The two front wheels of a site robot steer together through a rod across the machine.

Each end screws into a bought rod end with a female M12 thread. The ball centres stand 530 mm apart when the wheels point straight ahead. From ball centre to the rod end's face is 50 mm, and the thread is 24 mm deep from that face. A 6 mm lock nut goes on at each end.

What the rod must do:
- carry 9.7 kN, push or pull, when one wheel is trapped and the actuator keeps pushing;
- allow a few millimetres of toe adjustment;
- survive slurry, grit and washing.

100 are needed a year.

In push the rod must not buckle. Over 530 mm between the balls, a 16 mm steel bar buckles at π² × 210 000 × 3217 / 530² = 23.7 kN, well over twice the load. An M12 rod threaded all along would reach less than a fifth of that.

I take 16 mm bright C45 bar, so only the ends need turning. The rod is 470 mm long, and each end is turned down to M12 over 33 mm. It enters the rod end by 20 mm, which leaves 4 mm of thread beyond it for adjustment. Between shoulder and rod end lie 13 mm, room for the nut and some travel.

A relief 3.5 mm wide and 9.5 mm in diameter lets the thread run out at each shoulder. It is the weakest section, at 9700 / 70.9 = 137 MPa, which C45 carries with ease. Zinc plating keeps the threads free for later setting.

The part in FreeCAD (millimetres):

```python
"""Tie rod."""

import FreeCAD as App
import Part
from FreeCAD import Vector

FRONT_SPREAD = 15  # each front wheel stands out by this, to clear the body at full lock with the axle rocked
MOUNT_X = 270
FRONT_MOUNT_X = MOUNT_X + FRONT_SPREAD
KINGPIN_X = FRONT_MOUNT_X + 25
TIE_ARM = (-45, -106)
TIE_X = KINGPIN_X + TIE_ARM[0]
TIE_D, TIE_END, TIE_RELIEF = 16, 33, (9.5, 3.5)  # it buckles at 23 kN; with a wheel trapped the actuator puts 9.7 kN into it at most
TIE_THREAD = 12
TIE_L = 2 * (TIE_X - 30)

TIE_SHOULDER = TIE_L / 2 - TIE_END

d, width = TIE_RELIEF
rod = Part.makeCylinder(TIE_THREAD / 2, TIE_L, Vector(0, 0, -TIE_L / 2))
rod = rod.fuse(Part.makeCylinder(TIE_D / 2, 2 * TIE_SHOULDER, Vector(0, 0, -TIE_SHOULDER))).removeSplitter()

# a lead-in chamfer on each corner that stands out
corners = [
    e for e in rod.Edges
    if isinstance(e.Curve, Part.Circle)
    and (abs(e.Curve.Radius - TIE_D / 2) < 0.01 or abs(e.CenterOfMass.z) > TIE_L / 2 - 0.01)
]
rod = rod.makeChamfer(1, corners)

for start in (-TIE_SHOULDER - width, TIE_SHOULDER):
    base = Vector(0, 0, start)
    relief = Part.makeCylinder(TIE_D, width, base).cut(Part.makeCylinder(d / 2, width, base))
    rod = rod.cut(relief)

result = rod.removeSplitter()
Part.show(result)
```
